An unmanned cross-country carrier has a thin flat floor that must survive sliding over rocks and stumps. This part protects the floor along its centre line.

Positions are along the vehicle from its middle, heights from the floor's underside.
- The floor is 1.2 mm S235 sheet, flat from -795 to +795 mm; beyond that it rises at 45 degrees.
- Cross members stand on the floor at -509, -249, -112, 112, 201, 531 and 751 mm, and back it there.
- The floor lies 220 mm above the ground; 180 mm must stay clear.
- Load: the laden vehicle, 5.8 kN, resting on one point anywhere along the part.
- It must slide over obstacles in both directions, in mud and water.
- Hull and part are painted together.
- 10 a year.

Between members, the hard case is a rock a third of the way along the longest gap, which is 330 mm. Treating the part as built in at both members, the moment at the nearer one is 5,800 x 330 x 4 / 27 = 284 N m; a rock midway gives only 239.

I choose S235 box tube, 30 wide and 20 high, welded flat under the floor. It leaves 200 mm of clearance. With a 1.5 mm wall the bare tube's stress would be about 340 MPa, over the yield of 235. With 3 mm it is about 227 for the bare tube, and the floor welded to it brings my estimate down to 172. The front end, 281 mm past its last member, leans on the floor's bend and needs a load test. Even if that bend, 286 mm from the member, held firm, a rock there would give up to 5,800 x 286 / 5.2 = 319 N m, or about 193 MPa with the floor's help: more than in the longest gap.

The tube is sawn to 1,580 mm on its upper side, inside the floor's flat length. Both ends are cut at 45 degrees, so that it rides up on an obstacle instead of catching; small plates close them. A 4 mm hole in one side lets air out during welding. Left open, it would let water stand 5 mm deep in the tube and rust its bare inside, so I have it closed with seam sealer after painting.

The part in CadQuery (millimetres):

```python
"""Middle runner. x runs along the vehicle and y up; the origin is in the middle of the tube, 10 mm under the floor's underside.
Spans from member to member; grounded on one point between them, the laden vehicle stresses it to about 172 MPa. The front end still needs its load test"""

import cadquery as cq

VENT_D = 4  # lets the air out of a tube that welding would close; filled with seam sealer after painting
RUNNER_W = 30
RUNNER_H = 20
RUNNER_L = 1580
MIDDLE_RUNNER_WALL = 3


def tube(w, h, wall, length, mitred=False, corner=None):
    """Box section along x, w wide and h high, cold-formed unless its corner radius is given; a mitred one is longest on its +y side."""
    corner = corner or 2 * wall
    inside = cq.Workplane("XY").box(length, w - 2 * wall, h - 2 * wall).edges("|X").fillet(corner - wall)
    body = cq.Workplane("XY").box(length, w, h).edges("|X").fillet(corner).cut(inside)
    if mitred:
        long, short = length / 2 + 1, length / 2 - w - 1
        body = body.intersect(
            cq.Workplane("XY")
            .polyline([(-long, w / 2 + 1), (-short, -w / 2 - 1), (short, -w / 2 - 1), (long, w / 2 + 1)])
            .close()
            .extrude(h, both=True)
        )
    return body


wall = MIDDLE_RUNNER_WALL

runner = tube(RUNNER_H, RUNNER_W, wall, RUNNER_L, mitred=True)
runner = runner.cut(cq.Workplane("XY").circle(VENT_D / 2).extrude(-RUNNER_W))

result = runner
```
